Needed: the sun gear that links two planetary stages in a small screwdriver. The first stage's carrier drives it, and it centres that carrier. Stations in mm from the front face of its bearing.

- Bearing 3 x 7 x 3 at 0 to 3; the shaft must slip in by hand
- Three planets: module 0.3, 24 teeth, 20 degrees, centres 6.3 from the axis, at 3.1 to 9.1; their pin heads reach 10
- Carrier: 4 mm bore from 10.5 to 14.5, to be joined for good
- Motor shaft's end at 15, turning faster; only a small central touch is allowed
- Torque 0.24 N m at peak, 5,100 rpm
- Packed in grease
- 300 a year

The centre distance fixes the teeth: 2 x 6.3/0.3 - 24 = 18. That gives a 5.4 pitch circle and a 4.65 root. A separate gear would leave little wall over a shaft, so teeth and shaft are one piece of 42CrMo4, turned, hobbed and hardened.

Both ends are smaller than the root, so the hob runs out freely either way. In front a 2.99 pilot slips into the bearing, and a 4 mm collar meets its inner ring. Behind, a 4.02 stub is pressed into the carrier until the tooth ends stop on its face.

The teeth run from 3.5 to 10.5 and mesh over 5.6 mm of the planets. At peak each planet takes 240/(3 x 2.7) = 30 N, about 60 MPa at the tooth root.

A small pip at the rear ends 0.2 short of the motor shaft. If the stage drifts back, it touches near the axis, where rubbing speed is low. Pilot and stub are ground after hardening.

CAD program (CadQuery, mm):

```python
"""Sun shaft."""

from math import acos, cos, degrees, pi, radians, sin, tan
import cadquery as cq

PRESS = 0.02
GUIDE = 0.01  # play on the diameter, ground in ground
EDGE = 0.3  # lead-in and edge break
SUN_BEARING = (3, 7, 3)  # 683
MODULE, PRESSURE_ANGLE, BACKLASH = 0.3, 20, 0.02
SUN_TEETH = 18

# the pilot slips into its bearing, and the pip stands 0.2 off the motor's shaft: the first stage floats
LEAD_R, PILOT_R, COLLAR_R = 2.2 / 2, (SUN_BEARING[0] - GUIDE) / 2, 4 / 2
TEETH_R, STUB_R = MODULE * (SUN_TEETH + 2) / 2, (4 + PRESS) / 2
LEAD_END = 0.6
PILOT_END = LEAD_END + 2.4
COLLAR_END = PILOT_END + 0.5
TEETH_LENGTH = 7
TEETH_END = COLLAR_END + TEETH_LENGTH
STUB_END = TEETH_END + 4
PIP_END = STUB_END + 0.3
COLLAR_EDGE = 0.5 / 3


def polar(r, angle):
    return r * cos(radians(angle)), r * sin(radians(angle))


def tooth_gaps(teeth, z=0, addendum=1.1, dedendum=1.25, thinner=BACKLASH):
    """What the hob takes from a turned blank: involute teeth, with a gap on the x axis."""
    # The hob's root radius is left off
    pitch_r = MODULE * teeth / 2
    base_r, tip_r, root_r = pitch_r * cos(radians(PRESSURE_ANGLE)), pitch_r + addendum * MODULE, pitch_r - dedendum * MODULE
    middle_r = (base_r + tip_r) / 2

    def half_angle(r):
        involute = [tan(a) - a for a in (radians(PRESSURE_ANGLE), acos(min(base_r / r, 1)))]
        return degrees((pi * MODULE / 2 - thinner) / (2 * pitch_r) + involute[0] - involute[1])

    def flank(k, side, r):
        return polar(r, (k + 0.5) * 360 / teeth + side * half_angle(r))

    gaps = cq.Workplane("XY", origin=(0, 0, z)).circle(MODULE * teeth).moveTo(*flank(0, -1, root_r))
    for k in range(teeth):
        gaps = (
            gaps.lineTo(*flank(k, -1, base_r))
            .threePointArc(flank(k, -1, middle_r), flank(k, -1, tip_r))
            .lineTo(*flank(k, 1, tip_r))
            .threePointArc(flank(k, 1, middle_r), flank(k, 1, base_r))
            .lineTo(*flank(k, 1, root_r))
            .lineTo(*flank(k + 1, -1, root_r))
        )
    return gaps.close()


blank = (
    cq.Workplane("XZ")
    .polyline([
        (0, 0), (LEAD_R, 0), (PILOT_R, LEAD_END), (PILOT_R, PILOT_END),
        (COLLAR_R - COLLAR_EDGE, PILOT_END), (COLLAR_R, PILOT_END + COLLAR_EDGE), (COLLAR_R, COLLAR_END),
        (TEETH_R - EDGE, COLLAR_END), (TEETH_R, COLLAR_END + EDGE),
        (TEETH_R, TEETH_END - EDGE), (TEETH_R - EDGE, TEETH_END),
        (STUB_R, TEETH_END), (STUB_R, STUB_END - EDGE), (STUB_R - EDGE, STUB_END),
        (2 / 2, STUB_END), (1 / 2, PIP_END), (0, PIP_END),
    ])
    .close()
    .revolve(360, (0, 0, 0), (0, 1, 0))
)

sun = blank.cut(tooth_gaps(SUN_TEETH, COLLAR_END).extrude(TEETH_LENGTH))

result = sun
```
